Our rear hood is a 6 mm ASA shell that swings on two steel hinges bolted inside its end wall. Two M8 button-head screws per hinge, 62 mm apart on a level line, come from outside into the hinge's threads. Their heads are 14 across. Tightened, each clamps with about 3 kN, and someone leaning on the open hood adds 0.3 kN.

ASA creeps under that, and the screws would work loose. Design something for the outside of the wall that prevents it, one per hinge. The wall is flat there. Its lower edge, notched for the hinge, runs 28 mm below the screws' line. The screws can bridge up to 5 mm more than the wall.

It is in plain view on a white hood, in sun and rain. We build 400 of these hoods a year, with two hinges each.

Under a bare 14 mm head with a 9 mm hole, 3 kN rests on 90 mm² of ASA, which is 33 MPa. One plate under both heads spreads it: 92 × 30 with round ends leaves about 2,440 mm² of contact, over which two screws average roughly 2.5 MPa.

The plate is 3 mm S235, laser-cut and painted white to match the hood. That is within the 5 mm the screws can bridge, but too thin to press evenly over its whole length. If the load spreads at 45° through the steel, each 3 kN rests on a 20 mm circle less its hole, 250 mm², which is 12 MPa, about a third of what the bare head gives. The ASA still creeps a little there and the clamp slackens, so the screws also take threadlocker in the hinge's threads, which keeps them from turning. The two holes are 9 wide, 62 apart.

Its lower edge lies 15 below the screws, 13 clear of the hood's notched edge, so the whole plate bears on the wall. Round ends leave no corners to catch a sleeve or dig into the plastic. The shape is symmetrical and fits either hinge.

CAD program (build123d, mm):

```python
"""Hinge backing. Spreads the hinge screws' load on the rear hood"""

from build123d import *

T3 = 3.04
CLEAR = {3: 3.4, 4: 4.5, 5: 5.5, 6: 6.6, 8: 9, 10: 11, 12: 13.5, 14: 15.5, 16: 17.5, 20: 21}  # ISO 273
HINGE_BOLT = 31
SIDES = (1, -1)
CUT = Mode.SUBTRACT


def circles(points, d, mode=CUT):
    """Round holes in the sketch that is being drawn."""
    with Locations(*points):
        Circle(d / 2, mode=mode)


with BuildPart() as plate:
    with BuildSketch():
        SlotCenterToCenter(2 * HINGE_BOLT, 30)
        circles([(s * HINGE_BOLT, 0) for s in SIDES], CLEAR[8])
    extrude(amount=T3)

result = plate.part
```
